Inside a 12,000 rpm fan, one part holds both ball bearings in line and carries the stator. Distances in mm from its inlet end:

- Two bearings 3 x 8 x 4, shield Ø6.8, inner ring Ø4.6. Their outer rings are glued in, at 0–4 and 19–23, and are preloaded toward each other with 4 N.
- The inner rings and shields must touch nothing.
- Stator: bore Ø10.06, at 0–10, slid on from the inlet end, glued, and stopped at 10.
- Circuit board: hole Ø11.4, at 14.5–15.5, passes over the part.
- Plastic motor seat: moulded round the part from 17.5 to 23. It must not turn under 0.012 N·m or pull out.
- 200,000 a year.

Two bearings run quietly only if their seats are in line, so I turn the tube from brass C360 bar and cut both seats in one chucking. Brass cuts fast and cleanly, which matters at this volume.

The seats are 8.02 mm across, which leaves room for glue, and have 0.2 mm lead-ins. Between them the bore is 7 mm. That makes a shoulder 0.5 mm high for each outer ring, yet clears the 6.8 mm shields.

Outside, a 10 mm nose, 10 mm long, takes the stator, and the step to 11 mm stops it. The wall over the front bearing is then 1 mm. A chamfer leads the stator on.

The 11 mm part passes through the board's hole with 0.2 mm a side. In the moulded zone, a groove 1.1 mm wide and 0.5 mm deep locks the tube along its axis, and knurling keeps it from turning.

The model, in CadQuery:

```python
"""Bearing tube. The stator sits on its nose; knurl (not drawn) and groove hold it in the motor seat."""

import cadquery as cq

CHAMFER = 0.3
BEARING_D = 8
BEARING_W = 4
BORE_D = BEARING_D + 0.02
TUBE_L = 23
TUBE_D = 11
TUBE_NOSE_D = 10
TUBE_BORE = 7
TUBE_LEAD = 0.2
TUBE_GROOVE_Z, TUBE_GROOVE_W, TUBE_GROOVE_D = 18.2, 1.1, 10
STACK = 10

groove = (
    cq.Workplane("XY", origin=(0, 0, TUBE_GROOVE_Z))
    .circle(TUBE_D)
    .circle(TUBE_GROOVE_D / 2)
    .extrude(TUBE_GROOVE_W)
)

tube = (
    cq.Workplane("XY")
    .circle(TUBE_NOSE_D / 2)
    .extrude(STACK)
    .faces("<Z")
    .edges()
    .chamfer(CHAMFER)
    .faces(">Z")
    .workplane()
    .circle(TUBE_D / 2)
    .extrude(TUBE_L - STACK)
    .cut(groove)
)

tube = (
    tube.faces(">Z")
    .workplane()
    .cboreHole(TUBE_BORE, BORE_D, BEARING_W)
    .faces("<Z")
    .workplane()
    .circle(BORE_D / 2)
    .cutBlind(-BEARING_W)
)

mouths = tube.faces("<Z or >Z").edges(cq.selectors.RadiusNthSelector(0))
result = mouths.chamfer(TUBE_LEAD)
```
